A drone's payload plate hangs from two level carbon tubes, 12 mm in outside diameter with a 1 mm wall. Design the lower half of the clamp that joins plate and tube; an upper half, threaded M3, closes over the tube. The tube's axis runs 13 mm above the plate's top face. The plate is 2 mm thick and has 3.4 mm holes 9.5 mm to either side of the axis, for screws put in from below. Four clamps share 59 N in a hard landing, and the worst-placed takes about 19 N. The tube must not be crushed, and must slide out once the screws are slack. Annual quantity: 400.

The 19 N is small. What matters is an even grip on a thin carbon wall, so the part is a solid block with a half-round seat of the tube's own 12 mm diameter. The seat is 10 mm long, to spread the squeeze.

The block is milled from 6061-T6 flat bar, 27 mm wide, and anodised black. It stands 13 mm from the tube's axis to the plate, with 7 mm of metal under the tube. Its upper face stops 0.4 mm below the axis. If the other half does the same, a 0.8 mm gap remains, and the screws close on the tube before the halves meet. The tube then takes their whole pull, so they are tightened to 0.3 N m and no more. That is about 500 N a screw, ample for 19 N, and puts 50 MPa around the tube's wall (500 N on 10 x 1 mm). The 1.2 N m usual for a steel M3 screw would put 200 MPa there, which can crush a tube whose fibres run mostly lengthwise.

Two 3.4 mm clearance holes at ±9.5 mm let the screws pass through to the threaded half, so each screw holds the plate and closes the clamp at once. They leave 1.8 mm of wall beside the seat. At the plate, the two edges parallel to the tube have 0.8 mm chamfers.

The part in build123d (millimetres):

```python
"""Rail saddle, drawn upside down: the tube's axis is the X axis, and the face that sits on the plate is at z = 13."""

from build123d import *

CLEAR = {3: 3.4, 4: 4.5}
CLAMP_T, CLAMP_SPLIT = 10, 0.8
RAIL_D = 12
RAIL_DROP = 13
RAIL_CLAMP_W = 27
RAIL_CLAMP_HOLES = 19
bore = RAIL_D
height = RAIL_DROP
width = RAIL_CLAMP_W
pitch = RAIL_CLAMP_HOLES
hole = CLEAR[3]

with BuildPart() as part:
    with BuildSketch(Plane.YZ):
        with Locations((0, CLAMP_SPLIT / 2)):
            Rectangle(width, height - CLAMP_SPLIT / 2, align=(Align.CENTER, Align.MIN))
        Circle(bore / 2, mode=Mode.SUBTRACT)
    extrude(amount=CLAMP_T / 2, both=True)
    chamfer(part.edges().filter_by(Axis.X).group_by(Axis.Z)[-1], 0.8)
    with Locations((0, pitch / 2, height), (0, -pitch / 2, height)):
        Hole(hole / 2)

result = part.part
```
